This part closes the back of a pump casing, houses the fixed half of the shaft seal and carries the overhung motor, about 23 kg. Stations count from the motor's face, which has a 114.3 mm pilot, 3.2 mm high, and four 3/8-16 x 1 in screws on 149.2 mm at 45 degrees; the casing's face lies at 65 mm, with a 162 mm bore, eight 3/8-16 screws on 188 mm from 22.5° and a 156 x 3 mm O-ring. The seal's seat needs a 47.63 mm bore, 11.1 mm deep, with its running face at 41.7 mm; a 96 mm wear ring rests at 80 mm, the impeller's shroud passes at 94 mm, and a 31.75 mm sleeve turns through the middle. It must hold water at 105 °C and 12 bar, 18 bar on test, accept a 1/8 NPT flush line and let drips escape. Yearly need: 3,000.

Pressure wall, seal housing and motor carrier are one casting, so no extra joint comes between motor pilot, seal and wear ring. It is Class 30 grey iron, sand-cast with cores for the hollow back, the windows and the seal chamber, then turned.

On test the 162 mm bore carries 1.8 × π/4 × 162² = 37 kN, or 4.6 kN a screw. The 13.5 mm flange seats metal on metal. The O-ring lies on the spigot in a groove of 157.4 mm, where 2.3 mm of room squeezes its 3 mm cord by 23%. The hollow back keeps the pressure wall near 8 mm; its strength at 18 bar is still to be proved.

Four legs, 28 mm wide, stand between the motor screws. They leave windows 40.5 mm long, enough to enter a screw that is 31.4 mm long with its head, and drips leave the same way. A 6 mm hole drains the pilot's recess at its lowest point.

The part in CadQuery (millimetres):

```python
"""Cover. Its origin is on the motor face; the negative stations below count from the pump outlet's centre line, 105 mm ahead of it."""

import math
import cadquery as cq

CASING_BACK = -40
MOTOR_FACE = -105
EDGE_BREAK = 0.5
NPT_1_8 = (10, 0.941, 8.6, 8.8)  # 1/8-27 NPT, pitch diameter 9.49 at the mouth
TAP_LEAD = 2
CLEAR_3_8 = 10.5
DRILL_POINT = 118
CHAMBER_D = 162
CASING_SCREWS, CASING_SCREW_R, CASING_SCREW_START = 8, 94, 22.5
DRAFT = 1.2
BLEND = 3
FLANGE_BLEND = 5
HUB_BACK = -22
WEAR_RING_D = 96
BACK_RING_SEAT = -25
CHAMFER = 0.8
COVER_D, COVER_THICK = 228, 13.5  # its flange lies on the casing, metal on metal
COVER_GROOVE = (157.4, 3.9)
COVER_ORING_AT = -33
COVER_FRONT, COVER_WALL, COVER_HOLLOW_R = -15, 8, 69
SEAL_ROOM_R, SEAL_HUB_R = (35, 28), (41.5, 32)  # toward the impeller and toward the motor
FLUSH_ANGLE, FLUSH_FACE, FLUSH_AT = 45, 44, 44.5  # a tap aimed at the seal faces, its station from the motor face
FLUSH_BOSS_R, FLUSH_WAY, FLUSH_TAPPED = 9, 4, (8, 11)  # the last: deep, drilled
COVER_BACK = CASING_BACK - COVER_THICK
ADAPTER_THICK, LEG_WIDE, LEG_THICK, LEG_R = 11, 28, 9, (70, 83)  # the last: at the motor and at the cover
ADAPTER_BORE, THROAT_D, THROAT_AT, SPIGOT_PLAY, PILOT_PLAY = 76, 35, 20, 0.05, 0.05
WEEP_HOLE, WEEP_R = 6, 54  # drains the pilot's recess at its lowest point
PILOT_D, PILOT_HIGH, MOTOR_CIRCLE = 114.3, 3.2, 149.2  # NEMA 145JM face
SEAL_LONG, SEAT_D, SEAT_THICK = 41.3, 47.63, 11.1
SEAL_FACE = HUB_BACK - SEAL_LONG
FRAME_D = 168.2
FRAME_R = FRAME_D / 2
CORNERS = (45, 135, 225, 315)


def polar(r, angle):
    return r * math.cos(math.radians(angle)), r * math.sin(math.radians(angle))


def radial(angle, r, z):
    """A plane on a cylinder about Z that looks outward; its X lies along the shaft."""
    return cq.Plane(origin=(*polar(r, angle), z), xDir=(0, 0, 1), normal=(*polar(1, angle), 0))


def outline(*corners):
    """A closed sketch through corners (u, v) or (u, v, radius); on XZ these are radius and station."""
    points = [corner[:2] for corner in corners]
    sketch = cq.Sketch().polygon([*points, points[0]])
    for u, v, *radius in corners:
        if radius:
            sketch.reset().vertices(cq.selectors.NearestToPointSelector((u, v, 0))).fillet(radius[0])
    return sketch.reset()


def turned(*corners):
    """The outline through these corners, revolved about Z."""
    return cq.Workplane("XZ").placeSketch(outline(*corners)).revolve(360, (0, 0, 0), (0, 1, 0))


def pipe_port(thread, deep, drilled, way):
    """The room of a drilled, taper-reamed and taper-tapped port that runs down Z, with a narrower way on from its drill point."""
    tap, drill, ream = thread[0] / 2, thread[2] / 2, thread[3] / 2
    reamed = deep + TAP_LEAD * thread[1]
    point = (drill - way / 2) / math.tan(math.radians(DRILL_POINT / 2))
    return turned(
        (0, 0), (tap, 0), (tap, -deep), (ream, -deep), (ream, -reamed), (drill, -reamed), (drill, -drilled),
        (way / 2, -drilled - point), (way / 2, -drilled - deep), (0, -drilled - deep),
    )


def oring_groove(root, wide):
    """The room of an O-ring's groove round a spigot, about its middle."""
    return cq.Workplane("XY").circle(root / 2 + wide).circle(root / 2).extrude(wide / 2, both=True)


def cover_profiles():
    """The turned faces, as radius and station from the motor face: the spigot, the wear ring's seat with the seal chamber, and the pilot's recess"""
    front, joint = COVER_FRONT - MOTOR_FACE, COVER_BACK + COVER_THICK - MOTOR_FACE
    seat, recess = SEAL_FACE - MOTOR_FACE, BACK_RING_SEAT - MOTOR_FACE
    spigot, bore, pilot = (CHAMBER_D - SPIGOT_PLAY) / 2, WEAR_RING_D / 2, (PILOT_D + PILOT_PLAY) / 2
    return (
        [(spigot - 1, front), (spigot, front - 2), (spigot, joint), (COVER_D / 2, joint)],
        [(bore + CHAMFER, front), (bore, front - CHAMFER), (bore, recess), (SEAL_ROOM_R[0], recess), (SEAL_ROOM_R[1], seat), (SEAT_D / 2 + 0.7, seat),
         (SEAT_D / 2, seat - 1.5), (SEAT_D / 2, seat - SEAT_THICK), (THROAT_D / 2, seat - SEAT_THICK), (THROAT_D / 2, THROAT_AT)],
        [(pilot + 0.5, 0), (pilot, 0.5), (pilot, PILOT_HIGH + 0.8), (ADAPTER_BORE / 2, PILOT_HIGH + 0.8)],
    )


FLUSH_PORT = radial(FLUSH_ANGLE, FLUSH_FACE, FLUSH_AT)


def cover_form(front_faces, motor_faces):
    """Casing cover, seal chamber and motor adapter in one, between these turned or cast faces."""
    back, floor, step = (station - MOTOR_FACE for station in (COVER_BACK, COVER_FRONT - COVER_WALL, BACK_RING_SEAT - COVER_WALL))
    collar = WEAR_RING_D / 2 + COVER_WALL

    # four legs, with drain and spanner windows between them
    cross = (
        cq.Workplane("XY").rect(COVER_D, LEG_WIDE).extrude(back)
        .union(cq.Workplane("XY").rect(LEG_WIDE, COVER_D).extrude(back))
    )
    legs = (
        turned((LEG_R[0] - LEG_THICK, ADAPTER_THICK), (LEG_R[0], ADAPTER_THICK), (LEG_R[1], back), (LEG_R[1] - LEG_THICK, back))
        .intersect(cross)
        .edges().filter(lambda edge: edge.BoundingBox().zlen > 1)
        .fillet(BLEND)
    )
    adapter = turned(*motor_faces, (ADAPTER_BORE / 2, ADAPTER_THICK))

    # the hollow back of the cover
    hub = turned(
        (COVER_HOLLOW_R, back), *front_faces, (SEAL_HUB_R[1], THROAT_AT, BLEND), (SEAL_HUB_R[0], step, BLEND), (collar - 1, step, BLEND),
        (collar, floor, BLEND), (COVER_HOLLOW_R - 1, floor, FLANGE_BLEND),
    )

    def at_leg_end(edge):
        return (
            edge.geomType() != "LINE"
            and edge.Length() < 2 * LEG_WIDE
            and round(edge.Center().z, 1) in (ADAPTER_THICK, round(back, 1))
        )

    cover = legs.union(adapter).union(hub).edges().filter(at_leg_end).fillet(BLEND)

    # boss of the tap for a flush line
    high = FLUSH_FACE - SEAL_HUB_R[1]
    root = FLUSH_BOSS_R + high * math.tan(math.radians(2 * DRAFT))
    boss = turned((0, 0), (FLUSH_BOSS_R, 0), (root, -high), (0, -high)).val().moved(FLUSH_PORT.location)
    foot = (*polar((SEAL_HUB_R[0] + SEAL_HUB_R[1]) / 2, FLUSH_ANGLE), FLUSH_AT)
    return (
        cover.union(cq.Workplane(obj=boss))
        .edges(cq.selectors.NearestToPointSelector(foot))
        .fillet(BLEND)
    )


(spigot, chamber, pilot), back = cover_profiles(), COVER_BACK - MOTOR_FACE
cover = (
    cover_form([(COVER_D / 2, back), *spigot[::-1], *chamber], [*pilot[::-1], (FRAME_R, 0), (FRAME_R, ADAPTER_THICK)])
    .edges("%CIRCLE").filter(lambda edge: round(2 * edge.radius(), 2) in (COVER_D, FRAME_D))
    .chamfer(EDGE_BREAK)
)
cover = cover.cut(oring_groove(*COVER_GROOVE).translate((0, 0, COVER_ORING_AT - MOTOR_FACE)))

casing_screws = (
    cq.Workplane("XY", origin=(0, 0, back))
    .polarArray(CASING_SCREW_R, CASING_SCREW_START, 360, CASING_SCREWS)
    .circle(CLEAR_3_8 / 2)
    .extrude(COVER_THICK)
)
motor_screws = (
    cq.Workplane("XY")
    .polarArray(MOTOR_CIRCLE / 2, CORNERS[0], 360, len(CORNERS))
    .circle(CLEAR_3_8 / 2)
    .extrude(ADAPTER_THICK)
)
weep = cq.Workplane("XY").center(0, -WEEP_R).circle(WEEP_HOLE / 2).extrude(ADAPTER_THICK)
flush = pipe_port(NPT_1_8, *FLUSH_TAPPED, FLUSH_WAY).val().moved(FLUSH_PORT.location)

result = cover.cut(casing_screws).cut(motor_screws).cut(weep).cut(cq.Workplane(obj=flush))
```
